At the top of a 3D printer's right upright, something must hold the upper end of the vertical guide rod and stop the rising gantry. All sizes start from the rod's axis, level with the upright's top. The 8 mm rod ends 4.5 mm below that level. A rotating 8 mm lifting screw stands 17 mm to the left, ends 2.5 mm below it and must stay free. The upright's front face is 29.5 mm behind the axis and its right side 3 mm to the right. Slots for M5 nuts run down the side, 39.5 mm behind the axis, and down the front, 27 mm to the left. The gantry must stop 13 mm below the datum, where it may push up with 39 N. Its end reaches 23.5 mm behind the axis and 11 mm to the right. The nut on the lifting screw, 22 mm across, stands 5.15 mm above that end with its screws, and the print head's motor, whose rear side runs 2.85 mm in front of the axis, comes at its far right to 28 mm left of the axis and up to 2.85 mm below the datum; the cap must clear both. We build five printers a year.

The rod's end must not shift sideways, so the cap grips the upright on two faces, front and right side, with one M5 screw in each.

It is printed in PETG with its top face on the bed. The rod's seat then prints upright and is reamed to 7.95 mm. The seat is 6.6 mm deep, in a boss that hangs below the 7 mm top plate, and leaves 0.1 mm above the rod's end. A 6 mm hole goes on through the top.

The lifting screw ends in a 13 mm hole with 2.5 mm of air all round, so the cap guides only the rod and doesn't fight the screw.

The side cheek is 6 mm thick and its underside lies 13 mm below the top. The gantry's end meets it there, behind and to the right of the rod, and the push goes straight into the cheek that is screwed to the upright.

The model, in CadQuery:

```python
"""Z cap right. Its origin lies on the rod's axis, level with the top of the frame."""

import cadquery as cq

CELL = 20
CROSS_L = 370
SIDE_L = 331
POST_L = 359
POST_SETBACK = 106  # from the rear bar to the uprights
PLATE_T = 4
FOOT_H = 9
CLAMP = 4
BASE_Z = FOOT_H + PLATE_T
SIDE_TOP = BASE_Z + CELL
TOP_Z = SIDE_TOP + POST_L
HALF_W, INNER_X = CROSS_L / 2, SIDE_L / 2
SIDE_Y = HALF_W - CELL
POST_REAR = POST_SETBACK - INNER_X
POST_X, POST_FRONT = POST_REAR + CELL / 2, POST_REAR + CELL
M5_FREE = 5.5
M5_HEAD = 9.5
LEAD_IN = 0.5
MOTOR_L = 34
ROD_D = 8
Z_ROD_L = 320
PRESS = 0.05  # interference; the seats that rods and bushes are pressed into are reamed
Z_X, Z_ROD_Y, Z_SCREW_Y = -10, 182, 165
Z_OFFSET = Z_ROD_Y - Z_SCREW_Y
Z_MOTOR_Z = SIDE_TOP + 0.5 + MOTOR_L
LEAD_D = 8
Z_CAP_T, Z_CAP_SIDE, Z_CAP_BACK, Z_CAP_SEAT, Z_CAP_STOP, Z_CAP_SKIRT = 7, 6, 5, 11, 13, 18
Z_CAP_SOCKET = Z_MOTOR_Z + Z_ROD_L + 0.1 - TOP_Z + Z_CAP_SEAT


def cylinder(plane, at, d, length):
    return cq.Workplane(plane, origin=at).circle(d / 2).extrude(length)


def slot_screw_hole(plane, on_bar, clamp=CLAMP, room=20):
    """The hole for a slot screw, from the bar's face outward, with room for its head."""
    return (
        cq.Workplane(plane, origin=on_bar)
        .circle(M5_FREE / 2)
        .extrude(clamp)
        .faces(cq.selectors.DirectionMinMaxSelector(cq.Plane.named(plane).zDir, True))
        .workplane(origin=on_bar)
        .circle(M5_HEAD / 2)
        .extrude(room)
    )


back, side, slot_x = POST_FRONT - Z_X, HALF_W - Z_ROD_Y, POST_X - Z_X
outer, inner, tail = side + Z_CAP_SIDE, -Z_OFFSET - 10, slot_x - 12

top = (
    cq.Workplane("XY", origin=(0, 0, -Z_CAP_T))
    .polyline([(back, inner - 8), (back + 12, inner - 8), (back + 20, inner), (4, inner), (9, inner + 5), (9, outer - 6), (3, outer), (back, outer)])
    .close()
    .extrude(Z_CAP_T)
)
side_wall = (
    cq.Workplane("ZX", origin=(0, side, 0))
    .polyline([(0, tail), (0, 3), (-Z_CAP_T, 3), (-Z_CAP_STOP, -3), (-Z_CAP_STOP, back), (-Z_CAP_SKIRT, back - 2), (-Z_CAP_SKIRT, tail + 3), (3 - Z_CAP_SKIRT, tail)])
    .close()
    .extrude(outer - side)
)
back_wall = cq.Workplane("XY", origin=(back, inner - 8, -Z_CAP_SKIRT)).box(
    Z_CAP_BACK, side - inner + 8, Z_CAP_SKIRT, centered=False
)
tail_corner = (
    cq.Workplane("XY", origin=(0, 0, -Z_CAP_SKIRT))
    .polyline([(tail, outer - 2), (tail + 2, outer), (tail, outer)])
    .close()
    .extrude(Z_CAP_SKIRT)
)
top_edge = (
    cq.Workplane("YZ", origin=(tail, 0, 0))
    .polyline([(outer - 0.8, 0), (outer, -0.8), (outer, 0)])
    .close()
    .extrude(9 - tail)
)

seat_r = (ROD_D - PRESS) / 2
socket = (
    cq.Workplane("XZ", origin=(0, 0, -Z_CAP_SEAT))
    .polyline([(0, 0), (seat_r + LEAD_IN, 0), (seat_r, LEAD_IN), (seat_r, Z_CAP_SOCKET), (0, Z_CAP_SOCKET)])
    .close()
    .revolve(360, (0, 0, 0), (0, 1, 0))
)

cap = (
    top.union(side_wall)
    .union(back_wall)
    .cut(tail_corner)
    .union(cylinder("XY", (0, 0, -Z_CAP_SEAT), ROD_D + 3.5, Z_CAP_SEAT))
    .cut(cylinder("XY", (0, 0, -Z_CAP_STOP), ROD_D + 1, Z_CAP_STOP - Z_CAP_SEAT))
    .cut(socket)
    .cut(cylinder("XY", (0, 0, -Z_CAP_T), ROD_D - 2, Z_CAP_T))
    .cut(cylinder("XY", (0, -Z_OFFSET, -Z_CAP_T), LEAD_D + 5, Z_CAP_T))
    .cut(cylinder("XY", (back + 9, -CELL / 2, -3), M5_HEAD, 3))  # recess in its top
    .cut(top_edge)
    .cut(slot_screw_hole("ZX", (slot_x, side, -CELL / 2)))
    .cut(slot_screw_hole("YZ", (back, SIDE_Y - CELL / 2 - Z_ROD_Y, -Z_CAP_STOP), room=1))
)

result = cap
```
